Air moving past a pan that is weighed to 0.01 g spoils the reading. Design a loose cup that stands round the pan in the drying chamber and can be lifted out by hand.

Heights are from the chamber floor, radii from the pan's axis.

- A fixed collar rises through the floor on the axis. It is 16.1 mm across at the bottom, narrows upward, and should centre the cup.
- The pan's rim is 94 across and lies 18 high. Nothing may touch it.
- A pan carrier stands inside the cup on two tabs. Their feet reach radius 55.2; higher up they reach 57.7. The cup's wall centres them with 0.8 mm of play.
- The carrier's strap crosses the cup's edge, underside at 24.8.
- The chamber walls leave a radius of 73.

The cup bears its own weight and part of the carrier's, which is 0.47 N in all. Air reaches 165 °C, samples spill, and users wipe with 70% ethanol. 3,000 a year.

A round cup with a smooth inside is a spinning job: one simple former, no seams to trap food. I used 0.5 mm stainless 304, which stands the heat and the ethanol, polished and passivated.

The carrier fixes the diameter. Its tabs reach 57.7 mm and want 0.8 of play, so the inside radius is 58.5 and the outside diameter 118. That leaves 11.5 mm between the wall and the pan's rim.

The height is 23 mm. The edge then stands 5 mm above the pan's rim, to shelter it, and 1.8 mm below the strap that crosses it. Square-cut 0.5 mm sheet can cut the hand that lifts or wipes the cup, so this edge and the hole's are deburred and rounded to about 0.2 mm, inside and out.

The corner between floor and wall has a 2 mm inner radius, which a cloth can follow. The floor stays flat out to radius 56.5, so the tabs' feet, at 55.2, do not ride up on the curve.

A 16.6 mm hole drops over the collar with about 0.25 mm all round. That centres the cup and still lets it lift straight off.

The model, in OpenSCAD:

```openscad
// Draught shield.

$fn = 240;
eps = 0.01;

COLLAR_D = 16;
SHIELD_D = 118;
SHIELD_H = 23;
SHIELD_T = 0.5;
SHIELD_R = 2;
EDGE_R = 0.2;  // on the rim and the hole, which hands touch

// Half section of a round body, r in radius, with its bottom edge rounded.
module half_section(r, h, fillet) {
    hull() {
        square([r - fillet, h]);
        translate([0, fillet]) square([r, h - fillet]);
        translate([r - fillet, fillet]) circle(fillet);
    }
}

module shield() {
    rotate_extrude()
        // round the cut edges of the sheet
        offset(r = EDGE_R) offset(delta = -EDGE_R)
        difference() {
            half_section(SHIELD_D / 2, SHIELD_H, SHIELD_R + SHIELD_T);
            translate([0, SHIELD_T])
                half_section(SHIELD_D / 2 - SHIELD_T, SHIELD_H, SHIELD_R);
            // collar bore
            translate([-eps, -eps])
                square([(COLLAR_D + 0.6) / 2 + eps, SHIELD_T + 2 * eps]);
        }
}

shield();
```
